- Keeps a driven wheel on its fixed hollow spindle, by holding down the wave spring that preloads the wheel's bearings.
- Spindle: 50 in diameter; its end face has three M3 threads, 8 deep, on a circle of 44.
- Spring: 50.4 to 56 in diameter, six waves. It lies round the spindle's end on the outer bearing's inner ring, 1.5 below the end face, and pushes outward with 300 N at that height.
- Inside: a gear cup of 35.3 diameter that flexes slightly must not be touched.
- Outside: the turning hub has a bore of 66.
- Along the axis, 13 mm are free above the spindle's face, screw heads included.
- 40 a year. Enclosed, with some grease.

A flat ring bridges from the screws to the spring. It is turned, bored and parted off from 6061-T6 bar, then drilled in a jig.

The outside is 56, so it covers the spring's full width and stays 5 mm clear of the turning hub. The bore is 38, which leaves 1.3 mm round the flexing cup and still supports the screw heads.

The ring screws down flat on the spindle's end face. So neither its thickness nor the screws' torque alters the spring's height of 1.5. The bearings' widths do: each of the two may be 0.12 under size, which makes the height up to 1.74. The spring is 2.1 high when free, so it then still pushes with about 300 x 0.36 / 0.6 = 180 N, and the bearings stay preloaded without shims.

Thickness is 3 mm. From screw to screw the ring carries 100 N along an arc, and the middle of that load lies 11 mm outside the straight line between the two screws. The bending at each screw is 100 x 11 / (2 x sin 60°) = 635 N mm, and on about 8 mm³ beside a screw hole that is about 80 MPa, far below yield. With the M3 heads it takes 6 of the 13 mm.

CAD program (CadQuery, mm):

```python
"""Bearing keeper. Holds the wheel on the spindle, through the spring on the outer bearing's inner ring."""

import cadquery as cq

CLEAR = {2.5: 2.9, 3: 3.4, 4: 4.5, 5: 5.5, 6: 6.6, 8: 9}  # ISO 273 clearance holes
SPLINE_PCD = 44
CUP_ROOM_D = 38
SPRING_D = 56
KEEPER_T = 3
KEEPER_SCREWS = 3


keeper = (
    cq.Workplane("XY")
    .circle(SPRING_D / 2)
    .circle(CUP_ROOM_D / 2)
    .extrude(KEEPER_T)
    .polarArray(SPLINE_PCD / 2, 0, 360, KEEPER_SCREWS)
    .circle(CLEAR[3] / 2)
    .cutThruAll()
)

result = keeper
```
